This is the lower deck of a small quadcopter. Four arms stand on it, the landing gear hangs from it, and it shares the battery's current among the arms. Positions are in mm from its centre, x to the right and y forward.

- Arms: M2.5 screws from below at (±33.9, ±53.0) and (±53.0, ±33.9), into inserts 4 mm long. The second four screws are 6 mm long.
- The landing gear shares the first four screws and brings up to 160 N upward in all.
- Each arm loads the plate with 37 N in its plane.
- Supply leads: a 16 AWG pair for each arm, 43 mm out on the diagonals and 5 mm to either side; 13 A each.
- Battery leads: 14 AWG at (±7, -36), 53 A; plus is at x = 7.
- The battery has no protection of its own. A 60 A fuse on this plate has to part a short in the plate or an arm.
- A power module, 48 x 18 mm, lies at (0, -79) under two ties, 2.5 x 1 mm, at x = ±18.
- 2,000 a year.

One piece has to carry load and 53 A, so I make the deck a circuit board: FR4 with heavy copper. That replaces a plate and a separate harness.

It is 1.6 mm thick. A 6 mm screw then reaches 4.4 mm past it and fills the 4 mm insert. The body is 120 mm wide, which leaves 5.6 mm between the outer screw holes and the edge. Its corners are cut off along the diagonals, beyond the arms' screws.

A 62 mm wide tab runs back to y = -94 and gives the module 7 mm on either side. Four slots of 3 x 2 mm let its ties pass close to its flanks. The front has an equal tab.

Lead holes are 1.8 mm for the arms and 2.6 mm for the battery, so each stranded wire goes right through and is soldered in the hole. Larger slots and four square windows take out weight elsewhere.

The board as drawn has no fuse, so a short would draw all that the battery can give. Before it is made, a 60 A surface-mount fuse must go into its layout, between the battery's plus hole and the copper that feeds the arms. It needs no further hole.

The model, in FreeCAD:

```python
"""Bottom plate. Also the board that shares the battery's current among the four arms."""

import math

import FreeCAD as App
import Part
from FreeCAD import Vector

ARM_ANGLES = (45, 225, 135, 315)  # rotors 1 to 4; the first two turn anticlockwise
PLATE_T = 1.6
POST_X = 61.5
POST_Y = 13.5
NOSE_X, NOSE_Y = 31, 9.5
ROOT_HOLES = [(x, side * y) for x, y in ((NOSE_X, NOSE_Y), (POST_X, POST_Y)) for side in (1, -1)]
POST_HOLES = ROOT_HOLES[2:]
M25_CLEAR = 2.7
DECK_HALF, DECK_CORNER, TAB_HALF, TAB_END = 60, 98, 31, 94
DECK_SLOTS = [(0, 0, 3, 36), (10, 0, 3, 26), (-10, 0, 3, 26), (49, 0, 11, 34), (-49, 0, 11, 34), (0, 50, 26, 10), (0, -50, 26, 10),
              *[(x, y, 2.5, 22) for x in (25, -25) for y in (79, -79)]]  # x, y, width, length
DECK_WINDOW_R, DECK_WINDOW = 57, 9
ESC_PAD_R, ESC_PAD_Y, ESC_WIRE_HOLE = 43, 5, 1.8
BATTERY_PAD_X, BATTERY_PAD_Y, BATTERY_WIRE_HOLE = 7, -36, 2.6
TIE_W, TIE_T = 2.5, 1
TIE_SLOT = (TIE_W + 0.5, TIE_T + 1)
MODULE_W = 18
MODULE_Y = -79
MODULE_TIE_X = 18


def outline(corners):
    """A closed face through corners (x, y, radius)."""
    points = [Vector(x, y, 0) for x, y, r in corners]
    arcs = []
    for i, (x, y, r) in enumerate(corners):
        p = points[i]
        back = (points[i - 1] - p).normalize()
        ahead = (points[(i + 1) % len(points)] - p).normalize()
        half = back.getAngle(ahead) / 2
        reach = r / math.tan(half)
        middle = (back + ahead).normalize() * (r / math.sin(half) - r)
        arcs.append((p + back * reach, p + middle, p + ahead * reach))
    edges = []
    for i, arc in enumerate(arcs):
        edges.append(Part.LineSegment(arcs[i - 1][2], arc[0]).toShape())
        edges.append(Part.Arc(*arc).toShape())
    return Part.Face(Part.Wire(edges))


def both_sides(corners):
    """The corners of the +x half, and their mirror images in reverse."""
    return [*corners, *[(-c[0], *c[1:]) for c in reversed(corners)]]


def turned(point, degrees):
    """A point of an arm, in the aircraft's plan."""
    p = App.Rotation(Vector(0, 0, 1), degrees).multVec(Vector(*point, 0))
    return p.x, p.y


def slots(rows):
    faces = []
    for x, y, w, l in rows:
        r = min(w / 2 - 0.2, l / 2 - 0.2, 2)
        faces.append(outline([(x + sx * w / 2, y + sy * l / 2, r) for sx, sy in ((-1, -1), (1, -1), (1, 1), (-1, 1))]))
    return faces


MODULE_TIE_SLOTS = [(sx * MODULE_TIE_X, MODULE_Y + sy * (MODULE_W + TIE_T) / 2, *TIE_SLOT) for sx in (1, -1) for sy in (1, -1)]
DECK_HOLES = [turned(hole, a) for a in ARM_ANGLES for hole in POST_HOLES]
ESC_PADS = [[turned((ESC_PAD_R, s * ESC_PAD_Y), a) for s in (-1, 1)] for a in ARM_ANGLES]  # plus, minus
BATTERY_PADS = [(BATTERY_PAD_X, BATTERY_PAD_Y), (-BATTERY_PAD_X, BATTERY_PAD_Y)]

quarter = [(DECK_HALF, DECK_CORNER - DECK_HALF, 12), (TAB_HALF, DECK_CORNER - TAB_HALF, 5), (TAB_HALF, TAB_END, 4)]
up = Vector(0, 0, PLATE_T)
plate = outline(both_sides([*[(x, -y, r) for x, y, r in reversed(quarter)], *quarter])).extrude(up)

openings = slots(DECK_SLOTS + MODULE_TIE_SLOTS)
window = slots([(DECK_WINDOW_R, 0, DECK_WINDOW, DECK_WINDOW)])[0]
openings += [window.rotated(Vector(0, 0, 0), Vector(0, 0, 1), a) for a in ARM_ANGLES]
cutters = [face.extrude(up) for face in openings]
for places, d in ((DECK_HOLES, M25_CLEAR), (sum(ESC_PADS, []), ESC_WIRE_HOLE), (BATTERY_PADS, BATTERY_WIRE_HOLE)):
    for x, y in places:
        cutters.append(Part.makeCylinder(d / 2, PLATE_T, Vector(x, y, 0)))

result = plate.cut(cutters)
Part.show(result)
```
